Last reduction but one in a toy-car gearbox: this gear takes 2:1 from an acetal pinion and drives the acetal output gear at 4:1, and a stalled wheel puts 0.08 N m on that output gear. It spins at 800 rpm on a fixed 2 mm steel pin, greased, with both mates on one axis 11.25 mm away; counted from its back face, the driving pinion (15 teeth, module 0.5, 20°) reaches 1.3 mm up, the output gear (36 teeth, module 0.5, 25°, tip radius 9.4) lies from 1.8 to 4.4 mm, and the case's floor is at 4.7 mm. Annual quantity 40,000.

With 36 teeth on the output gear, 4:1 leaves nine for the pinion, and such a small pinion is the weak point. The stalled wheel loads its teeth with 0.08 N m / 9 mm = 8.9 N. Over a 2.6 mm face that is about 20 MPa at the root, which PA6 bears. PA6 also avoids running acetal on acetal.

The pinion's profile is shifted outward by 0.3 of the module. At 25° that keeps nine teeth free of undercut and thickens their feet. The roots are fully rounded and clear the output gear's tips by 0.15 mm. Between root and 2.1 mm bore, 0.65 mm of wall remains.

The wheel has 30 teeth and is 1.4 mm thick, so it ends 0.4 mm below the output gear. The pinion runs on to 4.55 mm, past the whole output face, and leaves 0.15 mm of play to the case. Both gears come out of the mould as one piece.

The model, in CadQuery:

```python
"""Third gear."""

from math import acos, cos, pi, radians, sin, tan
import cadquery as cq

PIN_PLAY = 0.1
MODULE, PRESSURE_ANGLE, TOOTH_THINNING, ROOT_ARC_H = 0.5, 20, 0.05, 0.2
LARGE = dict(teeth=30, shift=-0.2)
LAST_ANGLE = 25  # the last stage has stout teeth: about 20 MPa at the root with the wheel stalled
LAST_PINION = dict(teeth=9, shift=0.3, addendum=0.85, dedendum=1.4, angle=LAST_ANGLE)  # its roots clear the wheel's tips by 0.15
THIRD_Z = 3.5
THIRD_T = 1.4
END_PLAY = 0.15
PIN_D = 2
LEAD_IN = 0.3
CASE_W = 19
CASE_WALL = 1.3
ROOM_Z = CASE_W / 2 - CASE_WALL


def polar(radius, angle):
    return radius * cos(angle), radius * sin(angle)


def half_tooth(radius, teeth, shift, angle=PRESSURE_ANGLE):
    """Half the angle that an involute tooth takes up at this radius."""
    alpha = radians(angle)
    at = acos(min(1, MODULE * teeth / 2 * cos(alpha) / radius))
    thickness = MODULE * (pi / 2 + 2 * shift * tan(alpha)) - TOOTH_THINNING
    return thickness / (MODULE * teeth) + tan(alpha) - alpha - tan(at) + at


def gear_outline(teeth, shift, addendum=1, dedendum=1.25, angle=PRESSURE_ANGLE):
    """A spur gear with fully rounded roots and one tooth on +x. Addendum and dedendum are in modules."""
    root_r, tip_r = MODULE * (teeth / 2 + shift - dedendum), MODULE * (teeth / 2 + shift + addendum)
    arc_r = root_r + ROOT_ARC_H
    foot_r = max(arc_r, MODULE * teeth / 2 * cos(radians(angle)))
    flank = [(r, half_tooth(r, teeth, shift, angle)) for r in (foot_r, (foot_r + tip_r) / 2, tip_r)]
    pitch, root_half = 2 * pi / teeth, flank[0][1]
    outline = cq.Workplane("XY").moveTo(*polar(arc_r, -root_half))
    for mid in (k * pitch for k in range(teeth)):
        foot, middle, tip = [polar(r, mid - half) for r, half in flank]
        if foot_r > arc_r:
            outline = outline.lineTo(*foot)
        outline = outline.threePointArc(middle, tip)
        foot, middle, tip = [polar(r, mid + half) for r, half in flank]
        outline = outline.lineTo(*tip).threePointArc(middle, foot)
        if foot_r > arc_r:
            outline = outline.lineTo(*polar(arc_r, mid + root_half))
        outline = outline.threePointArc(polar(root_r, mid + pitch / 2), polar(arc_r, mid + pitch - root_half))
    return outline.close()


def running_bore(gear):
    """A gear's bore, with a lead-in at the end that meets the pin first."""
    diameter = PIN_D + PIN_PLAY
    return gear.faces(">Z").workplane().cskHole(diameter, diameter + 2 * LEAD_IN, 90)


height = ROOM_Z - THIRD_Z - END_PLAY
gear = gear_outline(**LARGE).extrude(THIRD_T).union(gear_outline(**LAST_PINION).extrude(height))

result = running_bore(gear)
```
